This pin joins a toggle link to the forked end of a plunger in a pipe clamp, and carries up to 59 kN across while the link swings through about 33 degrees. The fork is 30 mm wide over its flats, with a 15.7 mm slot and 20 mm holes; the link is 15 mm thick, with a self-lubricating bush of 20.04 mm bore. The next fork leaves 40 mm beside this one for putting the pin in, the mechanic has hand tools only, and 1,440 a year are needed.

At 59 kN a 20 mm pin has 94 MPa of double shear and, across this slot, about 290 MPa of bending. That asks for 42CrMo4. The bush runs on the pin, so the shank is induction-hardened and ground to 19.96 mm: 0.04 mm of play in the fork, so that it slides in by hand, and 0.08 mm in the bush.

One end has a head 25 mm across and only 2 mm thick. The other has a groove for a standard 20 mm circlip, starting 30.1 mm from the head, so the pin floats by 0.1 to 0.2 mm on the 30 mm fork. Overall it is 35 mm long. The end of the next fork's pin stands 3 mm into the 40 mm gap, so 2 mm is left, and the head can't be much thicker. A press-fitted pin would need no groove, but couldn't be changed with hand tools. Head, shank and groove are all round, so it is turned from bar before hardening.

The part in CadQuery (millimetres):

```python
"""Outer link pin."""

import cadquery as cq

PIN_D = 20
PIN_PLAY = 0.04
PIN_HEAD_D = 25
PIN_HEAD_T = 2
CLIP_GROOVE_D = 19
CLIP_GROOVE_W = 1.3
CLIP_LAND = 1.6
FORK_FLATS = 30

CLIP_Z = FORK_FLATS + 0.1
OUTER_PIN_L = CLIP_Z + CLIP_GROOVE_W + CLIP_LAND


def outer_pin_outside():
    r, head = (PIN_D - PIN_PLAY) / 2, PIN_HEAD_D / 2
    return [(r - 0.6, OUTER_PIN_L), (r, OUTER_PIN_L - 0.6), (r, 0), (head, 0), (head, 0.5 - PIN_HEAD_T), (head - 0.5, -PIN_HEAD_T)]


def make_outer_link_pin():
    """Slides in by hand between two forks; its head is thin, to pass the next plunger."""
    groove = (
        cq.Workplane("XY")
        .workplane(offset=CLIP_Z)
        .circle(PIN_D)
        .circle(CLIP_GROOVE_D / 2)
        .extrude(CLIP_GROOVE_W)
    )
    return (
        cq.Workplane("XZ")
        .polyline([(0, OUTER_PIN_L), *outer_pin_outside(), (0, -PIN_HEAD_T)])
        .close()
        .revolve(360, (0, 0, 0), (0, 1, 0))
        .cut(groove)
    )


result = make_outer_link_pin()
```
